- Job: close the left cheek of a robot's shoulder, where the main cable crosses the joint.
- Datum: the shoulder axis on the cheek's rim plane; x forward, z up.
- Rim outline: a taut line round three circles, radius 62.2 at (0, 0), 53.2 at (-109.5, -113.5) and 32.2 at (-51, -130).
- Soft foam seals the rim, 1 mm thick when pressed.
- Four posts with M4 threads stand on a 77 mm circle round the axis, in front, behind, above and below. They end 7 mm outside the rim plane.
- An 11 mm cable near the axis bows out to 9.5 mm from the rim plane.
- The front edge faces the work: nothing there may catch goods or sleeves.
- Room: 30 mm outward from the rim.
- Wash-down, IP67; 3,000 a year.

A shallow dish with this outline suits die casting in A380, with the rim faced and the holes drilled afterwards.

Height follows from the cable. A cover 13 mm high with a 2.5 mm wall, standing on 1 mm of foam, has its inside 11.5 mm from the rim plane, so the cable clears it by 2 mm.

The front edge gets no screws. The four posts hold the cover round the shoulder axis, and four M4 rim screws hold the rear and lower edges. A bonded sealing washer, 1 mm thick, lies in the foam round each rim screw and stops the cover there, so that the screw cannot crush the foam. At each post the wall dips into a round pocket with a 3 mm floor, whose inner face meets the post 6 mm above the cover's own rim. The pocket is 4 mm deep, so an M4 button head, 2.2 mm high, on a 1 mm bonded sealing washer ends 0.8 mm below the outer face. These washers also keep water out of the four holes. Cap heads, 4 mm high, would stand 1 mm proud on them and must not be used here.

A 9 mm bevel, rounded at its creases, runs round the top so that goods slide off. The long unscrewed front depends on the foam, and its tightness is to be tested.

CAD program (FreeCAD, mm):

```python
"""Left shoulder cover.

The finished cover has its own rim on z = 0, 1 mm outside the cheek's, and the shoulder axis at x = 75, y = -330.
x points forward, y down and z outward. The right cover is drawn first, with y up, and then mirrored.
"""

import math
import FreeCAD as App
import Part
from FreeCAD import Vector

SHOULDER_X, SHOULDER_Z = 75, 330
DRAFT, POCKET_DRAFT, COVER_DRAFT = 1, 2, 3
LEAN = math.tan(math.radians(DRAFT))
FOAM_GAP = 1
CLEAR = 4.5
HEAD = 7  # ISO 4762
TURRET_RIM = 104
CHEEK = ((SHOULDER_X, SHOULDER_Z, 64), (-34.5, 216.5, 55), (24, 200, 34))
INSET, HEIGHT, BEVEL = TURRET_RIM * LEAN, 13, 9
SCREWS = ((-30, 295), (-80, 235), (-60, 175), (42, 178))
SCREW = 4
WALL, SEAT, SLOPE = 2.5, 5, 3
COVER_POST_PCD, COVER_POST_TOP = 77, 111
COVER_POSTS = [(SHOULDER_X + u * COVER_POST_PCD / 2, SHOULDER_Z + v * COVER_POST_PCD / 2)
               for u, v in ((1, 0), (0, 1), (-1, 0), (0, -1))]


def outline(corners, inset=0.0, z=0.0):
    """A taut line round corner circles (x, y, r), which run anticlockwise."""
    def on_circle(corner, angle):
        x, y, r = corner
        return Vector(x + (r - inset) * math.cos(angle), y + (r - inset) * math.sin(angle), z)

    normals = []
    for (ax, ay, ra), (bx, by, rb) in zip(corners, corners[1:] + corners[:1]):
        length = math.hypot(bx - ax, by - ay)
        normals.append(math.atan2(by - ay, bx - ax) - math.acos((ra - rb) / length))
    edges = []
    for k, corner in enumerate(corners):
        before, after = normals[k - 1], normals[k]
        sweep_angle = (after - before) % (2 * math.pi)
        following = corners[(k + 1) % len(corners)]
        end = on_circle(corner, after)
        edges.append(Part.Arc(on_circle(corner, before), on_circle(corner, before + sweep_angle / 2), end).toShape())
        edges.append(Part.LineSegment(end, on_circle(following, after)).toShape())
    return Part.Wire(edges)


def round_end(body, z, radius):
    """Rounds the edges of a body's end face at z."""
    return body.makeFillet(radius, [e for e in body.Edges if abs(e.CenterOfMass.z - z) < 0.01])


def prism(corners, inset, z0, z1, taper=0.0, edge=0.0):
    """An outline pushed from z0 to z1, narrowing by taper, with its far edge rounded."""
    narrowing = abs(z1 - z0) * math.tan(math.radians(taper))
    body = Part.makeLoft([outline(corners, inset, z0), outline(corners, inset + narrowing, z1)], True, True)
    return round_end(body, z1, edge) if edge else body


def rod(d, spot, z0, z1, taper=0.0, edge=0.0):
    length = abs(z1 - z0)
    far_r = d / 2 - length * math.tan(math.radians(taper))
    body = Part.makeCone(d / 2, far_r, length, Vector(spot[0], spot[1], z0), Vector(0, 0, z1 - z0))
    return round_end(body, z1, edge) if edge else body


def rim_screws():
    """Each rim screw's place, and the way from there to the cover's edge."""
    edge = outline(CHEEK, INSET)
    line = outline(CHEEK, INSET + SCREW / 2 + 3.5)
    screws = []
    for x, y in SCREWS:
        near = line.distToShape(Part.Vertex(x, y, 0))[1][0][0]
        spot = Vector(round(near.x, 1), round(near.y, 1), 0)
        way = edge.distToShape(Part.Vertex(spot))[1][0][0] - spot
        way.normalize()
        screws.append((spot, way))
    return screws


def rim_lugs(r):
    """A tongue round each rim screw, running out past the edge."""
    lugs = []
    for spot, way in rim_screws():
        end = spot + way * 12
        lugs.append(((spot.x, spot.y, r), (end.x, end.y, r + 1)))
    return lugs


def dome(wall, bottom):
    """The outside of a cover, or with wall its inside."""
    slope = math.tan(math.radians(SLOPE))
    top = HEIGHT - wall
    body = prism(CHEEK, INSET + wall + bottom * slope, bottom, top, SLOPE)
    body = body.makeChamfer(BEVEL - 0.6 * wall, [e for e in body.Edges if abs(e.CenterOfMass.z - top) < 0.01])
    creases = [e for e in body.Edges
               if abs(e.Vertexes[0].Z - e.Vertexes[-1].Z) < 0.01 and e.CenterOfMass.z > 0.01]
    return body.makeFillet(BEVEL * 0.7 - wall * 0.6, creases)


POST_FACE = COVER_POST_TOP - TURRET_RIM - FOAM_GAP
POST_SEAT = POST_FACE + 3

# The outer body, with its screw notches and the pockets for the post screws' heads
notch, top = HEAD / 2 + 0.7, HEIGHT + 1
mouth = notch + (top - SEAT) * math.tan(math.radians(POCKET_DRAFT))
outer = dome(0, 0)
outer = outer.cut([prism(lug, 0, top, SEAT, POCKET_DRAFT, 0.6) for lug in rim_lugs(mouth)])
outer = outer.cut([rod(HEAD + 2.2, post, POST_FACE + 12, POST_SEAT, COVER_DRAFT, 0.5) for post in COVER_POSTS])

# The room inside it, less the screw lugs and the posts
room = dome(WALL, -2)
room = room.cut([prism(lug, 0, -3, HEIGHT, -POCKET_DRAFT) for lug in rim_lugs(notch + WALL - 0.5)])
room = room.cut([rod(HEAD + 5, post, POST_FACE, POST_FACE + 12, -10) for post in COVER_POSTS])

# Clearance holes through the rim lugs and the posts
drills = [Part.makeCylinder(CLEAR / 2, SEAT + 2, Vector(spot.x, spot.y, -1)) for spot, _ in rim_screws()]
drills += [Part.makeCylinder(CLEAR / 2, POST_SEAT - POST_FACE + 2, Vector(x, y, POST_FACE - 1)) for x, y in COVER_POSTS]

right = outer.cut(room).cut(drills).removeSplitter()

result = right.mirror(Vector(0, 0, 0), Vector(0, 1, 0))
Part.show(result)
```
